- Carries the right-hand ends of two belt rollers, and closes the opening through which rollers and belt are drawn out for service.
- Datum: the front shaft's axis and the outer face of the machine's side plate (z 0, outward positive). X runs to the rear shaft, y up from the belt.
- Shafts: at x 0 and 49, with journals just under 6 mm. Their shoulders are at z −3.2.
- Side plate: 1.5 mm steel with a slot 16 mm wide, rounded about both shafts. M3 threads at (22, 13) and (32, −13).
- A gear's hub turns on the front shaft from z 1.8 outward.
- Up to 70 rpm, a few seconds per dose; take 25 N on each journal.
- Indoors, no lubrication. One per machine, 3,000 a year.

Two plain bearings at a fixed distance, a cover and a locator can all be one acetal moulding, which also serves as the dry bearing material.

The gear leaves 1.8 mm outside the steel, so the flange is 1.6 thick. To gain bearing length, two bosses reach inward. Their first step is 15.85 mm across and fits the slot's round ends, which locates the plate. The second, 10 mm, ends 0.2 mm short of the shafts' shoulders.

Each 6.15 mm bore is therefore 4.6 mm long. The pressure is 25 / (6 × 4.6) = 0.9 MPa, low for acetal at this speed.

The flange overlaps the slot by 2 mm all round. Two arms, 9 mm wide, run out to the screws. With the feed motors' plate, the gears in front and those two screws out, the bearing plate comes off, and rollers and belt follow through the slot.

All steps and bores lie along z, so the mould needs no slides.

The model, in build123d:

```python
"""Bearing plate, drawn where it stands in the machine: X runs to the rear, Y up and Z outward. The front shaft's axis is at (55.4, 117.5), the line to the rear shaft rises by 14 degrees, and the side plate's outer face is at Z 56.5. It closes the reading belt's opening and carries the right journals of both rollers."""

import math
from build123d import *

def sin(a):
    return math.sin(math.radians(a))


def cos(a):
    return math.cos(math.radians(a))


def tan(a):
    return math.tan(math.radians(a))


def step(point, angle, length):
    return point[0] + length * cos(angle), point[1] + length * sin(angle)


PLATE_X = 55
SHEET = 1.5
PLATE_OUT = PLATE_X + SHEET
M3_CLEAR = 3.4
TRACK_AT, TRACK_SLOPE = (-88, 89), 14


def on_track(s, n):
    return step(step(TRACK_AT, TRACK_SLOPE, s), TRACK_SLOPE + 90, n)


JOURNAL_D = 6
JOURNAL_X = PLATE_X - 1.7
READ_S = (146, 195)
READ_N = -7
READERS = [on_track(s, READ_N) for s in READ_S]
BELT_OPENING, BEARING_T, BEARING_SCREWS = 16, 1.6, [on_track(168, 6), on_track(178, -20)]  # the reading belt comes out through the right plate
ABOVE = (Align.CENTER, Align.CENTER, Align.MIN)
CUT = Mode.SUBTRACT


def post(at, d, z0, z1, draft=0):
    """A round post of diameter d at z0, which narrows toward z1 by its draft."""
    top = d - 2 * abs(z1 - z0) * tan(draft)
    with BuildPart() as part:
        with Locations(Location((*at, z0), (0 if z1 > z0 else 180, 0, 0))):
            Cone(d / 2, top / 2, abs(z1 - z0), align=ABOVE) if draft else Cylinder(d / 2, abs(z1 - z0), align=ABOVE)
    return part.part


def between(a, b, width):
    """A slot round two points."""
    with BuildSketch() as slot:
        SlotCenterPoint(((a[0] + b[0]) / 2, (a[1] + b[1]) / 2), b, width)
    return slot.sketch


with BuildPart() as plate:
    with BuildSketch(Plane.XY.offset(PLATE_OUT)):
        add(between(*READERS, BELT_OPENING + 4))
        for at in BEARING_SCREWS:
            add(between(on_track(sum(READ_S) / 2, READ_N), at, 9))
    extrude(amount=BEARING_T)
    for at in READERS:
        add(post(at, BELT_OPENING - 0.15, PLATE_OUT, PLATE_X, 2))
        add(post(at, 10, PLATE_X, JOURNAL_X + 0.2, 2))
        add(post(at, JOURNAL_D + 0.15, 50, 60), mode=CUT)
    add([post(at, M3_CLEAR, 50, 60) for at in BEARING_SCREWS], mode=CUT)

result = plate.part
```
